Everything a fixed nutrunner weighs and every newton metre it delivers reaches the machine through this part. Datum: spindle axis, x toward the motor.

- Machine plate: 42 H7 through bore on the axis; an 8 mm dowel at x = 75; M8 screws from the machine's side at x = 20 and 75, y = ±22.5.
- Torque tube on the axis: ten rounded lobes, 35 mm over the tips, 29 mm at the roots and 8 mm long, ahead of a 37.4 mm collar. Its M28 thread starts 10.5 mm from the collar and takes a 36 mm nut, which stands in the machine's bore.
- Loads: 150 N m about the axis and about 20 N m of bending from the tool's weight.
- Six tools stand round a 100 mm circle. Each may reach 24 mm from its axis toward its neighbours, widening at 30° toward the motor.
- Spindles are exchanged as spares. 300 a year.

The plate is 10 mm thick, just short of the tube's thread, so the nut clamps it to the collar. Its outline has a nose of 21.5 mm radius and 30° flanks, and ends 85 mm from the axis, behind the outer screws.

A ring 4 mm high and 41.98 mm across enters the machine's bore. Its 37 mm inside clears the nut by 0.5 mm. With the dowel it fixes the position at each exchange. A round dowel hole would also hold the distance of 75 mm, and the ring's play of 0.02 mm gives way by only 0.01 mm each way: on a close dowel, a spare that is further off than that would bind. So the dowel enters a slot, 8.5 mm long toward the axis, which gives way by 0.24 mm each way. It is 8.03 mm across, since an m6 dowel measures up to 8.015 mm and could jam in 8 H7. The dowel sees at most 150 N m / 75 mm = 2 kN.

Steel C45 suits the M8 threads, which are only 10 mm long and are used again at each exchange. It also suits the nose, where 4 mm of metal remains outside the lobes. The piece is milled from flat bar, with ring, lobed hole and dowel slot in one set-up so that they agree, then blackened.

The model, in CadQuery:

```python
"""Mounting plate.

The origin lies on the motor's axis, in the face toward the tool. x runs toward the spindle, whose axis is at x = 67, and z toward the machine.
"""

import math
import cadquery as cq

CLOSE = 0.02  # the pilot's clearance in the machine's bore
EDGE = 0.3  # lead-in of the lobed hole
LEAD_IN = 0.5  # on the pilot and at the dowel's slot
SEAM = 0.4  # broken edge round the face toward the tool
HEAD = 62
NOSE_R = 21.5
FLANK_ANGLE = 30
PLATE_T = 10
PLATE_LEFT = -18
PLATE_CORNER = 5
MOUNT_HOLES = [(x, y) for x in (-8, 47) for y in (-22.5, 22.5)]  # M8
MOUNT_PILOT, MOUNT_PILOT_BORE, MOUNT_PILOT_L, MOUNT_DOWEL, MOUNT_DOWEL_D = 42, 37, 4, (-8, 0), 8  # h7 about the spindle, and the machine's dowel
DOWEL_SLIP, MOUNT_SLOT_L = 0.03, 8.5  # the slot's excess across the dowel, which may be m6, and its length toward the spindle


def polar(radius, angle):
    return radius * math.cos(math.radians(angle)), radius * math.sin(math.radians(angle))


INPUT, IDLER, OUTPUT = [(2, teeth, 0, 25, 0.08) for teeth in (16, 17, 17)]


def centres(a, b):
    return a[0] * (a[1] + b[1]) / 2


IDLER_X = centres(INPUT, IDLER)
SPINDLE_X = IDLER_X + centres(IDLER, OUTPUT)
LOBES = 10
LOBE_D = 35
LOBE_ROOT_D = 29
LOBE_R = 2.8


def lobes(x=0):
    """The lobed spline that takes the reaction torque: its flanks stand too steep to wedge, and it has no corner."""
    step = 180 / LOBES
    tip, root = cq.Vector(LOBE_D / 2 - LOBE_R, 0), cq.Vector(*polar(LOBE_ROOT_D / 2 + LOBE_R, step))
    meet = tip + (root - tip).normalized() * LOBE_R
    r, a, floor = meet.Length, math.degrees(math.atan2(meet.y, meet.x)), root.Length - (root - meet).Length
    outline = cq.Workplane("XY", origin=(x, 0, 0)).moveTo(*polar(r, -a))
    for turn in [2 * step * k for k in range(LOBES)]:
        outline = (
            outline
            .threePointArc(polar(LOBE_D / 2, turn), polar(r, turn + a))
            .threePointArc(polar(floor, turn + step), polar(r, turn + 2 * step - a))
        )
    return outline.close()


def head_outline(left, corner):
    """Square on the motor's side, tapering to a round nose about the spindle."""
    dx, dy = polar(NOSE_R, 90 - FLANK_ANGLE)
    knee = SPINDLE_X + dx - (HEAD / 2 - dy) / math.tan(math.radians(FLANK_ANGLE))
    upper = [(SPINDLE_X + dx, dy), (knee, HEAD / 2), (left + corner, HEAD / 2), (left, HEAD / 2 - corner)]
    return (
        cq.Workplane("XY")
        .polyline(upper + [(x, -y) for x, y in upper[::-1]])
        .threePointArc((SPINDLE_X + NOSE_R, 0), upper[0])
        .close()
    )


def mouth(x, y, z, reach):
    """Selects the edges round an opening at x, y in the face at z."""
    return cq.selectors.BoxSelector(
        (x - reach, y - reach, z - 0.1), (x + reach, y + reach, z + 0.1), boundingbox=True
    )


plate = head_outline(PLATE_LEFT, PLATE_CORNER).extrude(PLATE_T).faces("<Z").edges().chamfer(SEAM)

# the dowel's slot: the pilot alone holds the distance between them
slot = cq.Workplane("XY").center(*MOUNT_DOWEL).slot2D(MOUNT_SLOT_L, MOUNT_DOWEL_D + DOWEL_SLIP).extrude(PLATE_T)
plate = plate.cut(slot).edges(mouth(*MOUNT_DOWEL, PLATE_T, MOUNT_SLOT_L / 2 + 1)).chamfer(LEAD_IN)

plate = (
    plate.cut(lobes(SPINDLE_X).extrude(PLATE_T))
    .edges(mouth(SPINDLE_X, 0, 0, LOBE_D / 2 + 1))
    .chamfer(EDGE)
)

# the pilot, round the ring nut
pilot = (
    cq.Workplane("XY", origin=(SPINDLE_X, 0, PLATE_T))
    .circle((MOUNT_PILOT - CLOSE) / 2)
    .circle(MOUNT_PILOT_BORE / 2)
    .extrude(MOUNT_PILOT_L)
    .faces(">Z")
    .edges(cq.selectors.RadiusNthSelector(-1))
    .chamfer(LEAD_IN)
)
plate = plate.union(pilot)

plate = plate.cut(cq.Workplane("XY").pushPoints(MOUNT_HOLES).circle(8 / 2).extrude(PLATE_T))

result = plate
```
